- Carries a glue robot's head across 300 mm between two columns.
- Datum: centre of the guide's mounting plane; u right, v up, w forward.
- Columns at u ±200: M4 at v ±41, w 16 and -13; 4 mm dowels at v ±41, w 7.5.
- Guide rail 15 x 396 at v 19, nine M3 at 40 pitch. It needs a straight edge to lie against.
- Motor behind, at (171, -8.5): pilot 38.1, M4 on 47.14 square.
- Belt idler at (-187.5, -8.5), 5 mm of tensioning; jack dowel, 6 mm, at (-175.5, 1.5).
- Home switch: M3 at u -148.5, v -33 and -25; plugged from behind at (-156, -29).
- Room: 94 high, w -20 to 30; a rear cover follows.
- The head's carriage slides inside this room: it takes v ±42 from w 21.5 forward, and its switch flag reaches v -38 at w 20.5.
- Load: 87 N of head, and about 9 N m twisting the beam.
- Quantity: 400 a year.

The bed must face the head while the motor sits behind it, so an H section fits: a 7 mm web as bed, with a flange above and below. Milled from solid it would start at 5.0 kg and end near 1.4 kg, so I extrude it in 6063.

Twist matters more than sag. The 9 N m becomes about 107 N forward on one flange and back on the other, 84.5 mm apart. Each flange is 9.5 thick over 39.5 mm and bends about 0.04 mm, even with free ends. That thickness also takes the M4 threads and dowels in the ends; the front lip thins to 4, which clears the carriage by 1 mm.

A rib 3 wide and 2 high runs above the rail. It is milled in one pass with the seat, and both stay uncoated, so the rail lies straight. The ends are milled for length. The web has a 38.2 pilot bore, a 4.5 mm tensioning slot and a 10 mm hole for the switch's plug.

CAD program (build123d, mm):

```python
"""Beam. An H section: its web is the bed of the X axis; its milled ends are dowelled to the columns."""

from build123d import *

RIGHT = (1, 0, 0)
FRONT = (0, -1, 0)
UP = (0, 0, 1)
DOWN = (0, 0, -1)
SIDES = (-1, 1)
CUT = Mode.SUBTRACT
PITCH = {2: 0.4, 3: 0.5, 4: 0.7, 5: 0.8, 6: 1, 8: 1.25}
CLEARANCE = {2: 2.4, 3: 3.4, 4: 4.5, 5: 5.5, 6: 6.6, 8: 9}
DOWEL_SEAT = {3: 2.98, 4: 3.98, 6: 5.98}  # reamed for an ISO 2338 dowel's press fit
DIE_R = 0.5  # corners of extruded sections
BASE_W = 400
DECK_T = 10
DOWEL_PRESSED = 7
BEAM_Z, BEAM_H, BEAM_WALL = 405, 94, 4
BEAM_BED_Y, BEAM_DOWEL_W = 396, 7.5
BEAM_FRONT_W = 30
BEAM_SEAM_W = -20
BEAM_SCREW_V = 41
BEAM_SCREW_WS = (16, -13)
BEAM_BOSS_V = 37.5
BED_T = 7
MOTOR_PITCH = 47.14
PILOT_BORE = 38.2
TENSION = 5
TONGUE_US = (7, 13)
JACK_DOWEL = (12, 10)
SENSOR_SCREWS = [(7.5, -4), (7.5, 4)]
LEAD_HOLE = 10
SHOULDER = (3, 2)  # beside the rail: width, height
MGN15 = dict(rail=(15, 10), pitch=40, seat=5.5, block=(42, 32), gap=4, top=16, holes=(20, 25), thread=4)
MGN12 = dict(rail=(12, 8), pitch=25, seat=3.5, block=(34.7, 27), gap=3, top=13, holes=(15, 20), thread=3.5)
HEAD_X = -11
Z_BED_Y = 342
Z_MID = 400
X_AXIS = dict(name="X", on="frame", moves="head", stroke=300, pose=HEAD_X, carriage=88,
              plane=Plane((0, BEAM_BED_Y, BEAM_Z), RIGHT, FRONT),
              guide=MGN15, rail=396, rails=(19,), blocks=22.5, block_screw=12, belt=-8.5, pulley=171, teeth=20, shaft=25, idler=-187.5, plug=180,
              anchor=Pos(-8.5, -8.5) * Rot(Z=180), flag=Pos(0, -29) * Rot(Z=180), sensor=Pos(-156, -29))
Z_AXIS = dict(name="Z", on="head", moves="tool", stroke=100, pose=0, carriage=78,
              plane=Plane((HEAD_X, Z_BED_Y, Z_MID), UP, FRONT),
              guide=MGN12, rail=180, rails=(19,), blocks=18, block_screw=12, belt=-8.5, pulley=123, teeth=16, shaft=32, idler=-96, plug=90,
              anchor=Pos(0, -6.6) * Rot(Z=180), flag=Pos(30, -29) * Rot(Z=180), sensor=Pos(86, -29) * Rot(Z=180), buffers=(100, 23))


def about(size, middle=0):
    """The two ends of a size that lies about its middle."""
    return middle - size / 2, middle + size / 2


def corners(pitches, middle=(0, 0)):
    """The four points of a rectangular hole pattern."""
    return [(x, y) for x in about(pitches[0], middle[0]) for y in about(pitches[1], middle[1])]


def at_x(x, points):
    return [(x, y, z) for y, z in points]


def at_z(z, points):
    return [(x, y, z) for x, y in points]


def spot(place, *point):
    """Where a point of a placed piece lies."""
    return tuple(round(v, 4) for v in (place * Pos(*point)).position)


def under(place, points):
    """The hole pattern of a placed piece, on the face that carries it."""
    return [spot(place, *p)[:2] for p in points]


def toward(point, way):
    return Location(Plane(point, z_dir=way))


def patch(xs, ys, mode=Mode.ADD, radius=0):
    """A rectangle of a sketch, between two x and two y."""
    with Locations((sum(xs) / 2, sum(ys) / 2)):
        size = abs(xs[1] - xs[0]), abs(ys[1] - ys[0])
        RectangleRounded(*size, radius, mode=mode) if radius else Rectangle(*size, mode=mode)


def block(xs, ys, zs, mode=Mode.ADD, radius=0):
    """A pad or pocket, its upright corners rounded."""
    with BuildSketch(Plane.XY.offset(zs[0])) as outline:
        patch(xs, ys, radius=radius)
    extrude(outline.sketch, zs[1] - zs[0], mode=mode)


def rod(points, way, d, length, mode=Mode.ADD):
    with Locations(*[toward(p, way) for p in points]):
        Cylinder(d / 2, length, align=(Align.CENTER, Align.CENTER, Align.MIN), mode=mode)


def drill(points, way, d, depth):
    rod(points, way, d, depth, CUT)


def tap_through(points, way, size, depth):
    drill(points, way, size, depth)


def tap_blind(points, way, size, depth, pitch=None):
    pitch = pitch or PITCH[size]
    drill(points, way, size, depth)
    drill(points, way, size - pitch, depth + 2 * pitch)


def ease(section):
    """Rounds the sharp corners of a section, as its extrusion die does."""
    def sharp(corner):
        ways = [e.tangent_at(end) for e in section.edges() for end in (0, 1) if (e @ end - Vector(corner)).length < 1e-5]
        return len(ways) == 2 and abs(ways[0].dot(ways[1])) < 0.95
    fillet([v for v in section.vertices() if sharp(v)], DIE_R)


def rail_holes(axis):
    pitch = axis["guide"]["pitch"]
    count = int(axis["rail"] // pitch)
    return [(k - (count - 1) / 2) * pitch for k in range(count)]


def motor_screws(axis):
    return corners((MOTOR_PITCH, MOTOR_PITCH), (axis["pulley"], axis["belt"]))


def idler_place(axis):
    """The idler stands so that the belt's anchored run is parallel to the rail."""
    return Pos(axis["idler"], axis["anchor"].position.Y)


def buffer_places(axis):
    return [(side * axis["buffers"][0], axis["buffers"][1]) for side in SIDES]


def bed_features(axis):
    """Motor pilot (NEMA 23), tension slot, and the holes for jack dowel, rails, Z's buffers, home switch and its plug"""
    drill([(axis["pulley"], axis["belt"], 0)], DOWN, PILOT_BORE, BED_T)
    with BuildSketch() as slot:
        with Locations(spot(idler_place(axis), TONGUE_US[1] / 2, 0)):
            SlotCenterToCenter(TENSION + TONGUE_US[1], CLEARANCE[4])
    extrude(slot.sketch, -BED_T, mode=CUT)
    drill([spot(idler_place(axis), *JACK_DOWEL)], DOWN, DOWEL_SEAT[6], BED_T)
    tap_through(at_z(-BED_T, motor_screws(axis)), UP, 4, DECK_T)
    if axis is Z_AXIS:
        tap_through(at_z(0, buffer_places(axis)), DOWN, 6, BED_T)
    tap_through(at_z(0, [(u, v) for u in rail_holes(axis) for v in axis["rails"]] + under(axis["sensor"], SENSOR_SCREWS)), DOWN, 3, BED_T)
    drill([spot(axis["sensor"], 0, 0)], DOWN, LEAD_HOLE, BED_T)


def rail_seat(axis):
    return about(axis["guide"]["rail"][0], axis["rails"][0])


def rail_shoulder(axis):
    """The rib of an extruded bed that lines up its rail; rib and seat are milled in one pass, and stay bare"""
    edge = rail_seat(axis)[1]
    block(about(axis["rail"]), (edge, edge + SHOULDER[0]), (0, SHOULDER[1]))


def both_sides(point):
    return [(side * point[0], point[1]) for side in SIDES]


def beam_flanges(ws, screw_ws):
    """Top and bottom wall of the beam or its back, with bosses for the end screws."""
    for side in SIDES:
        patch((side * (BEAM_H / 2 - BEAM_WALL), side * BEAM_H / 2), ws)
        for w in screw_ws:
            patch((side * BEAM_BOSS_V, side * BEAM_H / 2), about(8 if w > 0 else 12, w))


def beam_end_threads(screw_ws):
    for side in SIDES:
        tap_blind(at_x(side * BASE_W / 2, [p for w in screw_ws for p in both_sides((BEAM_SCREW_V, w))]), (-side, 0, 0), 4, 12)


with BuildPart() as beam:
    with BuildSketch(Plane.YZ) as section:
        patch(about(BEAM_H), (-BED_T, 0))
        beam_flanges((BEAM_SEAM_W + 0.5, BEAM_FRONT_W), BEAM_SCREW_WS)
        for side in SIDES:
            patch((side * BEAM_BOSS_V, side * BEAM_H / 2), (BEAM_SEAM_W + 0.5, BEAM_SCREW_WS[0]))
        ease(section)
    extrude(amount=BASE_W / 2, both=True)
    rail_shoulder(X_AXIS)
    bed_features(X_AXIS)
    beam_end_threads(BEAM_SCREW_WS)
    for side in SIDES:
        drill(at_x(side * BASE_W / 2, both_sides((BEAM_SCREW_V, BEAM_DOWEL_W))), (-side, 0, 0), DOWEL_SEAT[4], DOWEL_PRESSED + 1)

result = beam.part
```
